The fixed core of a driven, steered wheel carries the wheel outside and holds gears and motor inside. Stations in mm run from the wheel's middle plane toward the motor. Outside: two 120 × 150 × 16 bearings, outer faces at −28 and 28, retained by a snap ring at −28; a 125 mm bore seal from 29 to 41; a 25 mm leg plate from 54, with a 122 mm bore and six M8 screws on 140. Inside: a 104 mm ring gear from −40 to 4, held by two 5 mm pins at −4; a 20 × 32 × 7 shaft seal next to it; a 20 × 42 × 12 bearing; a 104 mm stator from 37 to 87. An end shield closes the motor at 106 with four M5 screws on 113, and three 6.5 mm leads leave there. Loads: 4 kN vertical, 1.4 kN pull, 168 Nm on the ring gear. Yearly need: 100.

Everything here shares one axis, so I make gear case, motor case and wheel journal as one turned piece of C45, with the seats ground. Separate housings would add joints to the alignment.

A wall from 4 to 26 keeps gear grease out of the motor. Its 22 mm hold the 7 mm seal, a 3 mm land and the 12 mm bearing. The 120 mm journal over the 104 mm bore leaves 8 mm of steel round the ring gear. Two radial holes at −4 take its pins.

A 158 mm flange from 43 to 54 bolts to the leg. At 15 kN a screw and friction of 0.12, six M8 hold 6 × 15,000 × 0.12 × 0.07 = 756 Nm. Beside the flange the tube is 125 over 104 mm; 4.24 kN × 43 mm gives under 2 MPa, so the bought parts set the sizes, not strength.

A notch in the motor end, 28 mm wide and 14 deep, lets the leads out.

The model, in CadQuery:

```python
"""Spindle. Gear case on one side of its wall, motor case on the other; the wheel runs on its outside."""

import cadquery as cq

PITCH = {3: 0.5, 4: 0.7, 5: 0.8, 6: 1, 8: 1.25, 10: 1.5, 12: 1.75}
DOWEL_GRIP = 0.03  # by which the reamer is smaller where a pin is pressed in
SLIP = 0.02  # the play of the motor bearing's outer ring in the wall
LEAD_IN = 0.5
WHEEL_BEARING, WHEEL_BEARING_AT = (120, 150, 16), (-28, 12)  # 61824
HUB_SEAL = (125, 150, 12)
CIRCLIP, CIRCLIP_GROOVE_D = (125.4, 2.5), 117.4  # snap ring SW 120
SPINDLE_AT, SPINDLE_BORE, SPINDLE_WALL_AT = (-40, 106), 104, (4, 26)
SPINDLE_FLANGE_D, SPINDLE_FLANGE_AT, SPINDLE_CIRCLE, MOTOR_D = 158, (43, 54), 140, 122
SHAFT_SEAL = (20, 32, 7)
FRONT_BEARING = (20, 42, 12)
STACK_AT = (37, 87)
LEAD_NOTCH = (28, 14)
SHIELD_CIRCLE = 113


def tap_blind(body, thread, depth):
    """Threaded holes at the points on the stack."""
    return body.cboreHole(round(thread - PITCH[thread], 1), thread, depth, depth + 3 * PITCH[thread])


def half_section(outline):
    """The points to revolve about z, from (diameter, z) corners; a third number chamfers that corner."""
    plain = [cq.Vector(p[0] / 2, p[1]) for p in outline]
    points = []
    for k, (p, corner) in enumerate(zip(outline, plain)):
        ends = (plain[k - 1], plain[(k + 1) % len(plain)])
        points += [corner + (end - corner).normalized() * p[2] for end in ends] if len(p) > 2 else [corner]
    return points


RING_PIN, RING_PIN_AT = (5, 10), -4
CIRCLIP_GROOVE = (WHEEL_BEARING_AT[0] - CIRCLIP[1] - 0.15, WHEEL_BEARING_AT[0])
FRONT_BEARING_AT = SPINDLE_WALL_AT[1] - FRONT_BEARING[2]
NOTCH_AT = SPINDLE_AT[1] - LEAD_NOTCH[1]

(z0, z1), (w0, w1), (f0, f1), (g0, g1) = SPINDLE_AT, SPINDLE_WALL_AT, SPINDLE_FLANGE_AT, CIRCLIP_GROOVE
d, shoulder, seal_end, c = WHEEL_BEARING[0], WHEEL_BEARING_AT[1] + WHEEL_BEARING[2], w0 + SHAFT_SEAL[2], LEAD_IN
outside = [(d, z0, c), (d, g0), (CIRCLIP_GROOVE_D, g0), (CIRCLIP_GROOVE_D, g1), (d, g1), (d, shoulder), (HUB_SEAL[0], shoulder, 1), (HUB_SEAL[0], f0),
           (SPINDLE_FLANGE_D, f0, c), (SPINDLE_FLANGE_D, f1, c), (MOTOR_D - 0.2, f1), (MOTOR_D - 0.2, z1, c)]
inside = [(SPINDLE_BORE, z1, c), (SPINDLE_BORE, STACK_AT[0]), (SPINDLE_BORE - 3, STACK_AT[0]), (SPINDLE_BORE - 3, w1), (FRONT_BEARING[1] + SLIP, w1, c),
          (FRONT_BEARING[1] + SLIP, FRONT_BEARING_AT), (SHAFT_SEAL[1] - 2, FRONT_BEARING_AT), (SHAFT_SEAL[1] - 2, seal_end), (SHAFT_SEAL[1], seal_end),
          (SHAFT_SEAL[1], w0, c), (SPINDLE_BORE, w0), (SPINDLE_BORE, z0, c)]

part = cq.Workplane("XZ").polyline(half_section(outside + inside)).close().revolve(360, (0, 0, 0), (0, 1, 0))
part = (
    part.copyWorkplane(cq.Workplane("XY", origin=(0, 0, f1)))
    .polarArray(SPINDLE_CIRCLE / 2, 0, 360, 6)
    .hole(8, f1 - f0)
)
part = tap_blind(
    part.copyWorkplane(cq.Workplane("XY", origin=(0, 0, z1))).polarArray(SHIELD_CIRCLE / 2, 45, 360, 4), 5, 10
)

notch = cq.Workplane("XY", origin=(0, -MOTOR_D / 2, NOTCH_AT)).rect(LEAD_NOTCH[0], MOTOR_D).extrude(LEAD_NOTCH[1])
ring_pins = (
    cq.Workplane("YZ", origin=(0, 0, RING_PIN_AT))
    .circle((RING_PIN[0] - DOWEL_GRIP) / 2)
    .extrude(d / 2 + 1, both=True)
)

result = part.cut(notch).cut(ring_pins)
```
